- First arm of a SCARA robot, from shoulder to elbow.
- Datum: shoulder axis, link underside z = 0. The elbow axis is parallel, at x −197.
- Shoulder output ring, from below: Ø70, end face at z 6, twelve M3 threads on Ø62, first at 15°.
- Elbow output ring, from above: Ø60, end face at z 30, twelve M3 threads on Ø54, first at 15°.
- The rings are open inside (Ø50, Ø42) and full of grease; both need a filling point.
- Closures: Ø85 disc over the shoulder, 4.5 mm thick, with an O-ring on a Ø50 spigot 5 mm deep, four M3 on Ø76; Ø77 disc, 3 mm thick, under the elbow, four M3 on Ø68.
- Stops: a Ø13 striker under the link at radius 59.5 from the shoulder; two 8 × 10 mm buffers on top at radius 51 from the elbow, reached at ±148° by a Ø13 striker under the outer arm, at radius 52.5 from the elbow.
- Base 2 mm below; outer arm's underside at z 45.5.
- Peak torques 73 and 34 N m; 4 kg payload 153 mm past the elbow.
- 500 a year.

Two accurate seats joined by a stiff, light beam suit a casting: A356 in sand, over one core, then milled. The underside is faced with the shoulder socket, and the link lies on that face while the elbow socket is bored, so the axes come out parallel.

The beam is 36 mm high with 5 mm walls, save for one lip at the elbow. Its bays open downward, with two cross ribs; the closed top keeps drips out. The bay next to the shoulder starts at radius 46.5 from the shoulder axis, which leaves 5 mm to the corner of the closure's seat, milled 4.5 mm deep out to radius 43. A bay from radius 41 would come within 1 mm of that corner, and a core that shifts by as much would open it. At the elbow, the last bay leaves a lip 2.8 mm thick beside the closure's seat; it is only 3 mm high, carries nothing and may stay. Both sockets are 6 mm deep with 12 mm floors under the screws. Shoulder torque puts 73 / 0.031 = 2.4 kN on twelve M3 screws, which hold about 4 kN by friction. O-ring grooves lie inside the screw circles, and a tapped plug hole leads to each grease room.

An M8 thread under the beam takes the striker, in a boss tied to the shoulder barrel. On top, an 8 mm high lug with milled, tapped ends carries the buffers and clears the outer arm by 1.5 mm. Gauge slots 4 mm wide set the joints' zeros.

CAD program (build123d, mm):

```python
"""Inner link."""

import math
from functools import cache
from typing import NamedTuple
from build123d import *

INNER = 197
LINK_H = 36
J1_RANGE = 140
J2_RANGE = 145
LEAD_IN = 0.5
PITCH = {3: 0.5, 4: 0.7, 8: 1.25}
CLEAR = {3: 3.4, 4: 4.5}
SINK = {3: 6.72, 4: 8.96}  # heads to ISO 10642


class Reducer(NamedTuple):
    """A hat-type strain wave unit; z = 0 is the face of the flexspline's rim, and the motor's face lies deck behind it."""
    ring_d: float
    ring_h: float
    ring_pcd: float
    output_d: float
    output_h: float
    output_pcd: float
    bore: float
    deck: float

    @property
    def diaphragm_d(self):
        """Inside this the flexspline swashes, at the motor's end of the unit; the link doesn't touch it."""
        return self.output_d - 2

    @property
    def output_seal(self):
        return self.bore + 3

    @property
    def generator_top(self):
        return LARGE.shaft_l - self.deck


SHOULDER, ELBOW = Reducer(90, 21.5, 82, 70, 28.5, 62, 50, 13), Reducer(79, 19, 71, 60, 26, 54, 42, 12)  # sizes 20 and 17
OUTPUT_ANGLES = range(15, 360, 30)
SOCKET, FLOOR_T = 6, 12  # the output's socket in the link, the link's floor
GROOVE_W = 2
GROOVE_H = 1.15


class Servo(NamedTuple):
    """An AC servo with the usual square flange."""
    side: float
    corner_d: float
    pilot_d: float
    pilot_h: float
    pcd: float
    angles: tuple
    flange_t: float
    shaft_d: float
    shaft_l: float
    encoder_d: float
    encoder_h: float
    key: tuple  # to DIN 6885 A: wide, long, its middle from the flange, depth of its seat


LARGE = Servo(60, 80, 50, 3, 70, (45, 135, 225, 315), 7, 14, 30, 42, 18, (5, 12, 22, 3))  # 200 and 400 W
BARREL_R = 51
BASE_TOP = 142.5
BOX_TOP = 132
CAST_FILLET = 3
GAUGE_W, GAUGE_DEEP, GAUGE_H = 4, 3, 8  # slots across each joint that take one gauge blade at its zero
HUB_R, TIP_R, LINK_PARTING, LINK_DRAFT = 43, 39, 9.5, 1.2
BEAM_HALF, BEAM_CHAMFER, BEAM_UNDERCUT = (41.5, 37.8), (6, 7), 1.5
LINK_WALL, LINK_RIBS, WELL_D = 5, (-92, -125), 61
CAP_T = 4.5
CAP_PCD = 76
LID_T = 3
LID_PCD = 68
GREASE_H = 7.5
CORNERS = (45, 135, 225, 315)
PLUG_Z = {"base": 132, "hub": 23.5, "tip": 25}
INDEX_PAD = (45.5, 10, 19)  # reach, width, height
LINK_LUG, LINK_LUG_H = (47, 56), 8
STOP_BOLT, STOP_HEAD_D, STOP_BOLT_L, STOP_BOSS_R = 8, 13, 12, 8.5  # ISO 4762, class 12.9
BUFFER_D, BUFFER_L, BUFFER_STUD, OVERRUN = 8, 10, 6, 3  # on an M3 stud; met so many degrees past the range
LUG_STOCK, LUG_CUTTER = 3, 4  # degrees of casting that are milled off each end of a lug, and the cutter


class Stop(NamedTuple):
    """Radii are from the joint's axis, at x; heights are in the piece that has the lug."""
    x: float
    limit: float
    bolt_r: float
    buffer_r: float
    buffer_z: float
    cut: tuple  # across the lug's end: from radius, to radius, floor

    @property
    def angle(self):
        """Of the lug's ends."""
        return 180 - self.limit - OVERRUN - math.degrees(math.asin((BUFFER_L + STOP_HEAD_D / 2) / self.bolt_r))

    @property
    def cast_angle(self):
        return round(self.angle + LUG_STOCK)

    def beside(self, side, r, off, z):
        """A point that lies off one end of the lug."""
        return Vector(r, side * off, z).rotate(Axis.Z, side * self.angle) + Vector(self.x, 0)

    def cuts(self):
        *radii, floor = self.cut
        return [[self.beside(side, r, LUG_CUTTER / 2, floor) for r in radii] for side in (-1, 1)]

    def taps(self):
        return {f"buffer {k}": Holes([tuple(self.beside(side, self.buffer_r, 0, self.buffer_z))], "tap", 3, BUFFER_STUD + 1, tuple(Vector(0, side).rotate(Axis.Z, side * self.angle)))
                for k, side in enumerate((-1, 1), 1)}


J1_STOP = Stop(0, J1_RANGE, BARREL_R + 2 + STOP_HEAD_D / 2, 58, BASE_TOP - 3.5, (70, 53.5, BOX_TOP + 0.5))  # the head runs 2 clear of the base's barrel
J2_STOP = Stop(-INNER, J2_RANGE, 52.5, 51, LINK_H + 4.5, (60, 44, LINK_H))
UP = (0, 0, 1)
DOWN = (0, 0, -1)
NEAR = (0, -1, 0)


def tan(degrees):
    return math.tan(math.radians(degrees))


def polar(d, angles, centre=(0, 0)):
    return [(centre[0] + d / 2 * math.cos(math.radians(a)), centre[1] + d / 2 * math.sin(math.radians(a))) for a in angles]


def level(points, z, centre=(0, 0)):
    return [(centre[0] + x, centre[1] + y, z) for x, y in points]


def polygon(points):
    return Face(Wire.make_polygon(points))


def chamfered(points):
    """The corners of a profile; a third number breaks that corner by so much."""
    corners = []
    for before, here, after in zip([points[-1], *points], points, [*points[1:], points[0]]):
        p = Vector(*here[:2])
        corners += [tuple(p + (Vector(*q[:2]) - p).normalized() * here[2])[:2] for q in (before, after)] if len(here) > 2 else [here]
    return corners


def section(points):
    """Half the section of a round piece, from (radius, z)."""
    return polygon([(r, 0, z) for r, z in chamfered(points)])


def tube(bore, outside, low, high, edge=()):
    return [(bore / 2, low, *edge), (outside / 2, low, *edge), (outside / 2, high, *edge), (bore / 2, high, *edge)]


def rounded(x0, x1, half, corner):
    face = polygon([(x0, -half), (x1, -half), (x1, half), (x0, half)])
    return face.fillet_2d(corner, face.vertices())


def sector(inner, outer, angle):
    a, b = polar(2 * outer, (-angle, 0, angle)), polar(2 * inner, (angle, 0, -angle))
    return Face(Wire([Edge.make_three_point_arc(*a), Edge.make_line(a[2], b[0]), Edge.make_three_point_arc(*b), Edge.make_line(b[2], a[0])]))


def wrap(circles):
    """The outline of a band round circles (x, y, radius) that are listed anticlockwise."""
    spans = []
    for (x, y, r), (u, v, s) in zip(circles, circles[1:] + circles[:1]):
        normal = math.degrees(math.atan2(v - y, u - x) - math.acos((r - s) / math.hypot(u - x, v - y)))
        spans.append(Edge.make_line(*polar(2 * r, [normal], (x, y)), *polar(2 * s, [normal], (u, v))))
    return Face(Wire([e for s, n in zip(spans, spans[1:] + spans[:1]) for e in (s, Edge.make_tangent_arc(s @ 1, s % 1, n @ 0))]))


def gauge_slot(start, end):
    """Along x, with round ends."""
    return wrap([(start, 0, GAUGE_W / 2), (end, 0, GAUGE_W / 2)])


class Holes(NamedTuple):
    """Like holes. kind: drill, tap, ream, pocket (milled), bore (H7, with a lead-in) or groove (for an O-ring of bore d)."""
    at: list
    kind: str
    d: float
    depth: float
    out: tuple = UP  # the way they open
    through: bool = False
    sink: float = 0  # diameter of a countersink
    pilot: float = 0  # depth of the tap drill, where it runs on

    @property
    def drilled(self):
        return self.pilot or self.depth + (0 if self.through or self.kind != "tap" else 3 * PITCH[self.d])

    def profile(self):
        r, sink = self.d / 2, self.sink / 2 or (self.d / 2 + LEAD_IN) * (self.kind == "bore")
        if self.kind == "groove":
            return tube(self.d, self.d + 2 * GROOVE_W, -self.depth, 0)
        mouth = [(0, 1), (sink + 1, 1), (r, r - sink)] if sink else [(0, 0), (r, 0)]
        core = [(r - PITCH[self.d] / 2, -self.depth), (r - PITCH[self.d] / 2, -self.drilled)] if self.drilled > self.depth else []
        return [*mouth, (r, -self.depth), *core, (0, -self.drilled)]

    def seats(self, above=0):
        return [Plane(p, z_dir=self.out).offset(above).location for p in self.at]


def cut(*groups):
    """Takes holes out of the part that is being built."""
    for holes in groups:
        with Locations(*holes.seats()):
            add(Solid.revolve(section(holes.profile()), 360, Axis.Z), mode=Mode.SUBTRACT)


def clearance(points, z, screw, depth, **more):
    return Holes(level(points, z), "drill", CLEAR[screw], depth, through=True, **more)


def seat_buffers(stop):
    """Mills the ends of the lug in the part that is being built, and taps them."""
    for start, end in stop.cuts():
        add(Solid.extrude(Pos(Z=start.Z) * wrap([(p.X, p.Y, LUG_CUTTER / 2) for p in (start, end)]), (0, 0, 2 * BUFFER_D)), mode=Mode.SUBTRACT)
    cut(*stop.taps().values())


TIP, CAP_Z, WELL_Z = (-INNER, 0), LINK_H - CAP_T, SOCKET + FLOOR_T
barrel_r = lambda r, z: r - abs(z - LINK_PARTING) * tan(LINK_DRAFT)
LINK_HOLES = {
    "J1 socket": Holes([(0, 0, 0)], "bore", SHOULDER.output_d, SOCKET, DOWN),
    "J1 O-ring groove": Holes([(0, 0, SOCKET)], "groove", SHOULDER.output_seal, GROOVE_H, DOWN),
    "J1 screws": clearance(polar(SHOULDER.output_pcd, OUTPUT_ANGLES), SOCKET, 3, FLOOR_T, out=DOWN),
    "cap seat": Holes([(0, 0, LINK_H)], "pocket", 2 * HUB_R, CAP_T),
    "J1 grease room": Holes([(0, 0, CAP_Z)], "bore", SHOULDER.bore, CAP_Z - SOCKET, through=True),
    "J1 counterbores": Holes(level(polar(SHOULDER.output_pcd, OUTPUT_ANGLES), CAP_Z), "drill", 6.5, CAP_Z - WELL_Z),
    "cap screws": Holes(level(polar(CAP_PCD, CORNERS), CAP_Z), "tap", 3, 7),
    "J2 socket": Holes([(*TIP, LINK_H)], "bore", ELBOW.output_d, SOCKET),
    "J2 O-ring groove": Holes([(*TIP, LINK_H - SOCKET)], "groove", ELBOW.output_seal, GROOVE_H),
    "J2 grease room": Holes([(*TIP, LINK_H - SOCKET)], "pocket", ELBOW.bore, GREASE_H),
    "J2 screws": clearance(polar(ELBOW.output_pcd, OUTPUT_ANGLES, TIP), LINK_H - SOCKET, 3, FLOOR_T),
    "cover seat": Holes([(*TIP, 0)], "pocket", 2 * TIP_R + 0.4, LID_T, DOWN),
    "J2 well": Holes([(*TIP, LID_T)], "pocket", WELL_D, WELL_Z - LID_T, DOWN),
    "cover screws": Holes(level(polar(LID_PCD, CORNERS, TIP), LID_T), "tap", 3, 8, DOWN),
    "stop bolt": Holes([(-J1_STOP.bolt_r, 0, 0)], "tap", STOP_BOLT, STOP_BOLT_L + 2, DOWN),
    "J1 grease plug": Holes([(0, -HUB_R + 0.8, PLUG_Z["hub"])], "tap", 4, 10, NEAR, sink=SINK[4], pilot=HUB_R - SHOULDER.bore / 2),
    "J2 grease plug": Holes([(-INNER, -TIP_R + 0.8, PLUG_Z["tip"])], "tap", 4, 10, NEAR, sink=SINK[4], pilot=TIP_R - ELBOW.bore / 2),
}
HUB_GAUGE, LUG_GAUGE = (HUB_R, INDEX_PAD[0] + GAUGE_W), (LINK_LUG[0] - GAUGE_W - INNER, LINK_LUG[1] + GAUGE_W - INNER)


def beam_section(x, half):
    wide, high = BEAM_CHAMFER
    side = [(half - BEAM_UNDERCUT, 0), (half, LINK_PARTING), (barrel_r(half, LINK_H - high), LINK_H - high), (half - wide, LINK_H)]
    return polygon([(x, y, z) for y, z in side] + [(x, -y, z) for y, z in side[::-1]])


@cache
def link_hollows():
    """The ribbed bays in the link's underside."""
    near, far = (half - BEAM_UNDERCUT - LINK_WALL for half in BEAM_HALF)
    with BuildSketch() as bays:
        Polygon((0, -near), (0, near), (-INNER, far), (-INNER, -far), align=None)
        Circle(HUB_R + 3.5, mode=Mode.SUBTRACT)  # leaves 5 between the bay's roof and the corner of the cap's seat
        with Locations(TIP):
            Circle(TIP_R + 3, mode=Mode.SUBTRACT)
        with Locations(*[(x, 0) for x in LINK_RIBS]):
            Rectangle(LINK_WALL - 1, 2 * HUB_R, mode=Mode.SUBTRACT)
        SlotCenterToCenter(2 * J1_STOP.bolt_r, 2 * STOP_BOSS_R, mode=Mode.SUBTRACT)
        fillet(bays.vertices().filter_by(lambda v: abs(v.X + J1_STOP.bolt_r) > 0.1), 5)
    hollows = [Solid.extrude_taper(bay, (0, 0, LINK_H - LINK_WALL), 2) for bay in bays.faces()]
    return [hollow.fillet(CAST_FILLET, hollow.edges().group_by(Axis.Z)[-1]) for hollow in hollows]


@cache
def link_casting():
    reach, wide, high = INDEX_PAD
    lug = sector(*LINK_LUG, J2_STOP.cast_angle)
    with BuildPart() as casting:
        loft([beam_section(0, BEAM_HALF[0]), beam_section(-INNER, BEAM_HALF[1])], ruled=True)
        for x, r in ((0, HUB_R), (-INNER, TIP_R)):
            barrel = section([(0, 0), *[(barrel_r(r, z), z) for z in (0, LINK_PARTING, LINK_H)], (0, LINK_H)])
            revolve(Pos(x, 0) * barrel, Axis((x, 0, 0), UP))
        loft([Pos(Z=z) * rounded(HUB_R - 8, barrel_r(reach, z), barrel_r(wide / 2, z), barrel_r(2, z)) for z in (0, LINK_PARTING, high)], ruled=True)
        extrude(Pos(*TIP, LINK_H) * lug.fillet_2d(CAST_FILLET, lug.vertices()), LINK_LUG_H, taper=2)
        add(link_hollows(), mode=Mode.SUBTRACT)
    return casting.part


with BuildPart() as link:
    add(link_casting())
    extrude(gauge_slot(*HUB_GAUGE), GAUGE_H, dir=UP, mode=Mode.SUBTRACT)
    extrude(Pos(Z=LINK_H + LINK_LUG_H) * gauge_slot(*LUG_GAUGE), GAUGE_DEEP, dir=DOWN, mode=Mode.SUBTRACT)
    cut(*LINK_HOLES.values())
    seat_buffers(J2_STOP)

result = link.part
```
